- Holds a sensor's post upright on a buoy's mast, so that the post can be taken out.
- Post: round, 33 mm across, with tapped M6 holes in one side, 15 and 125 mm above the socket's foot.
- Mast arm: level 40 mm square tube in 6061 aluminium. It passes along one flank of the socket, somewhere between 25 and 120 mm above the foot.
- The screws enter along the arm's direction, where a key has room.
- Load: in a 40 m/s wind about 25 N sideways, 350 mm above the foot, besides a sensor of about half a kilogram.
- Salt spray and constant rocking.
- 75 a year.

The arm is square 6061 tube, so a socket of the same 40 × 3 mm tube lies flat against it and can be welded along its flank. It is sawn to 140 mm and drilled, with no machining inside.

The bore is 34 mm square, so a 33 mm post slides in with 1 mm to spare. Two 6.6 mm holes in one wall, at 15 and 125 mm, let screws draw the post hard against that wall. The slack is gone and the post cannot rattle.

The 110 mm between the screws gives them a long grip. The wind's 25 N acts 225 mm above the upper screw, which is 5.6 N m, so the lower screw holds about 50 N and the upper one about 75 N. The assembly is painted after welding.

CAD program (OpenSCAD, mm):

```openscad
// Stem socket.

$fn = 96;

TUBE = 40;
TUBE_WALL = 3;
TUBE_EDGE = 3;
SOCKET_LENGTH = 140;
SOCKET_BOLTS = [15, 125];  // two screws draw each stem against a wall of its socket
CLEAR_M6 = 6.6;  // ISO 273 medium

module tube_section() {
    difference() {
        offset(r = TUBE_EDGE) offset(delta = -TUBE_EDGE)
            square(TUBE, center = true);
        square(TUBE - 2 * TUBE_WALL, center = true);
    }
}

// Flat-ended hole from the origin down z
module hole(d, depth, above = 1) {
    translate([0, 0, -depth])
        cylinder(d = d, h = depth + above);
}

module socket() {
    difference() {
        linear_extrude(SOCKET_LENGTH) tube_section();
        for (z = SOCKET_BOLTS)
            translate([TUBE / 2, 0, z]) rotate([0, 90, 0])
                hole(CLEAR_M6, 2 * TUBE_WALL);
    }
}

socket();
```
